Design a spray nozzle that turns water at 1 MPa into a cone of mist, 11 L/min each. Thirty-six of them sit round the mouth of a firefighting robot's fan, 57 mm apart, which makes 1,440 a year. Each screws into a G1/4 thread through the 6 mm wall of a square water ring and must come out with an ordinary spanner for cleaning. A separate swirl disc, 8.05 mm in diameter and 4 mm thick, has slanted holes that set the water spinning. The nozzle has to hold it against the pressure.

Everything here is round about one axis except the spanner grip, so it is turned from 19 mm hexagon bar. Free-cutting brass machines fast and doesn't rust shut.

From the thread end, an 8 mm bore runs in to a shoulder where it narrows to 7 mm. The disc is pressed in with 0.05 mm of grip, and the water pushes it against that shoulder, so it can't come loose forwards. Beyond it, 12 mm of the 7 mm bore lets the spin settle before the outlet.

The outlet is 3 mm. At 1 MPa it would pass 7.07 mm² × 44.7 m/s = 19 L/min as a plain ideal jet. The spin leaves an air core, and 11 L/min corresponds to a coefficient of 0.58, to be confirmed by test. The nose tapers to 8 mm. The hexagon is 14 mm high, and sealant closes the thread.

The model, in CadQuery:

```python
"""Mist nozzle. With its swirl disc it sprays a cone of 11 L/min at 1 MPa. Pipe sealant closes its thread."""

import math

import cadquery as cq

MIST_THREAD = (13.16, 1.337)
MIST_HEX = (19, 14)
MIST_BORE = (7, 24)
MIST_ORIFICE = 3
SWIRL_D = 8
SWIRL_SEAT = 12


def revolved(*profile):
    """Revolves a profile of (radius, z) about Z."""
    return cq.Workplane("XZ").polyline(profile).close().revolve(360, (0, 0, 0), (0, 1, 0))


r = MIST_THREAD[0] / 2
thread = revolved((0, -10), (r - 1, -10), (r, -9), (r, -2), (r - 1, -2), (r - 1, 0), (0, 0))
nose = revolved((0, MIST_HEX[1]), (8, MIST_HEX[1]), (8, 26), (4, 32), (0, 32))

result = (
    cq.Workplane("XY")
    .polygon(6, MIST_HEX[0] / math.cos(math.pi / 6))
    .extrude(MIST_HEX[1])
    .union(thread)
    .union(nose)
    .faces("<Z").workplane().hole(MIST_ORIFICE)
    .faces("<Z").workplane().hole(MIST_BORE[0], MIST_BORE[1] + 10)
    .faces("<Z").workplane().hole(SWIRL_D, SWIRL_SEAT + 10)
)
```
